- Half of the clamp that holds a drone's arm tube between two plates. The same piece serves above and below the tube.
- Datum: the tube's axis is z = 0; x runs outward from the body's centre.
- Tube: carbon, 16 mm outside, 14 mm bore, inner end at x = 68. The end has a notch 4 mm wide and 5 mm deep, top and bottom. Wires leave through the bore.
- Plates: faces at z = ±19, 1.6 and 2 mm thick. Each has a window 10 x 8.4 mm, corner radius 1.2, centred at x = 76.25.
- Four M3 screws pass through everything at x = 70.5 and 82, y = ±11, each pulling 400 N.
- A plug stands inboard, up to x = 62.
- Landing: 45 N up at x = 225, and 20 N sideways there, 140 mm below the axis.
- Dry outdoor use.
- 8,000 a year.

Eight thousand pieces a year justify a mould, so I use glass-filled nylon. The mould parts at the seam, and needs no slides.

The shell stops 0.3 mm short of the axis. Two shells therefore never touch, and all 1,600 N of screw force reaches the tube. With friction of 0.2 they hold 2 x 0.2 x 1,600 x 8 mm = 5.1 N m, against 20 N x 140 mm = 2.8 N m of twist. A 3.8 mm key in the tube's notch sets the angle.

A conical collar carries the seat out to x = 93, so it is 25 mm long. The landing's worst 9.3 N m about its middle then becomes a couple of roughly 560 N, well under the clamping force. A rib braces the collar.

Pockets keep the section from being a solid block, and the ribs left between them bear on the tube. A boss of 9.7 x 8.1 mm, 1.5 mm high, locates in the window and stays below the thinner plate's far face. The end wall stops the tube but leaves 14 mm open for wires.

The part in CadQuery (millimetres):

```python
"""Arm base shell."""

import math
import cadquery as cq

PLATE_GAP = 38
DRAFT, CORE_DRAFT, SHUT_OFF_DRAFT = 1, 0.6, 3
CORE_SLOPE = math.tan(math.radians(CORE_DRAFT))
M3_CORED = 3.3
STATION_X, STATION_PITCH = 76.25, (11.5, 22)
WINDOW, WINDOW_R = (10, 8.4), 1.2
BOARD_T = 1.6
TUBE_D = 16
TUBE_BORE = 14
TUBE_X = 68
KEY_W, KEY_L = 3.8, 2.5
SHELL_X0, SHELL_X1, SHELL_W, SHELL_WALL = 66.5, 86, 29, 2
SHELL_SEAM = 0.3  # each shell stops short of the axis, so that the screws squeeze the tube
GROOVE_W, GROOVE_Y, GROOVE_OPEN = 4, 9, 4
COLLAR = [(SHELL_X1 - 1, 13.5), (87.5, 13), (91, 10.3), (93, 10)]  # x, radius
RIB_T, RIB_TOP = 1.6, 16.5
SHELL_POCKETS, POCKET_W = [(71.6, 2.2), (STATION_X, 3.6), (82.2, 4.2)], 14.6  # x, length; the ribs between them bear on the tube


def drafted(x, length, width, z, amount, angle=DRAFT, radius=0):
    """A rectangle centred on (x, 0), its corners rounded by radius, raised from height z by amount, its walls leaning in by the angle."""
    sketch = cq.Sketch().rect(length, width)
    if radius:
        sketch = sketch.vertices().fillet(radius)
    return cq.Workplane("XY", origin=(x, 0, z)).placeSketch(sketch).extrude(amount, taper=angle)


STATION_SCREWS = [(STATION_X + i * STATION_PITCH[0] / 2, j * STATION_PITCH[1] / 2) for i in (-1, 1) for j in (-1, 1)]


def shell_hollow():
    """Tube seat, stop, key, pockets, side openings and screw holes of a shell: all that its core forms."""
    hollow = (
        cq.Workplane("XY")
        .polyline([
            (SHELL_X0 - 2, 0),
            (COLLAR[-1][0] + 2, 0),
            (COLLAR[-1][0] + 2, TUBE_D / 2),
            (TUBE_X, TUBE_D / 2),
            (TUBE_X, TUBE_BORE / 2),
            (SHELL_X0 - 2, TUBE_BORE / 2),
        ])
        .close()
        .revolve(360, (0, 0, 0), (1, 0, 0))
    )
    key = cq.Workplane("XY", origin=(TUBE_X, 0, TUBE_BORE / 2)).box(KEY_L, KEY_W, 2, centered=(False, True, False))
    hollow = hollow.cut(key)  # key for the tube's notch
    for x, length in SHELL_POCKETS:
        hollow = hollow.union(drafted(x, length, POCKET_W, 0, PLATE_GAP / 2 - SHELL_WALL, radius=0.8))
    hollow = hollow.union(drafted(STATION_X, GROOVE_W - 0.4, 2 * GROOVE_Y + 1, 0, GROOVE_OPEN, SHUT_OFF_DRAFT))
    screw = cq.Solid.makeCone(M3_CORED / 2 + PLATE_GAP / 2 * CORE_SLOPE, M3_CORED / 2, PLATE_GAP / 2)
    for x, y in STATION_SCREWS:
        hollow = hollow.union(cq.Workplane(obj=screw.translate(cq.Vector(x, y, 0))))
    return hollow


height = PLATE_GAP / 2 - SHELL_SEAM

shell = (
    cq.Workplane("XY")
    .polyline([(COLLAR[0][0], 0), (COLLAR[-1][0], 0), *COLLAR[::-1]])
    .close()
    .revolve(360, (0, 0, 0), (1, 0, 0))
)
# rib from the face down to the collar
rib = (
    cq.Workplane("XZ")
    .polyline([
        (COLLAR[0][0], TUBE_D / 2),
        (COLLAR[2][0] + 0.5, TUBE_D / 2),
        (COLLAR[2][0] + 0.5, COLLAR[2][1]),
        (COLLAR[0][0], RIB_TOP),
    ])
    .close()
    .extrude(RIB_T / 2, both=True)
)
shell = shell.union(rib).intersect(
    drafted(COLLAR[-1][0] - SHELL_W / 2, SHELL_W, 2 * SHELL_W, SHELL_SEAM, height)
)

# pillars, and the web that joins them between the grooves
body = drafted(STATION_X, GROOVE_W + 4, 2 * GROOVE_Y, SHELL_SEAM, height, 0.7)
for x0, x1 in [(SHELL_X0, STATION_X - GROOVE_W / 2), (STATION_X + GROOVE_W / 2, SHELL_X1)]:
    body = body.union(drafted((x0 + x1) / 2, x1 - x0, SHELL_W, SHELL_SEAM, height, 0.7, radius=1))

# locates in a plate's window
boss = drafted(STATION_X, WINDOW[0] - 0.3, WINDOW[1] - 0.3, PLATE_GAP / 2, BOARD_T - 0.1, 5, radius=WINDOW_R)

result = shell.union(body).union(boss).cut(shell_hollow())
```
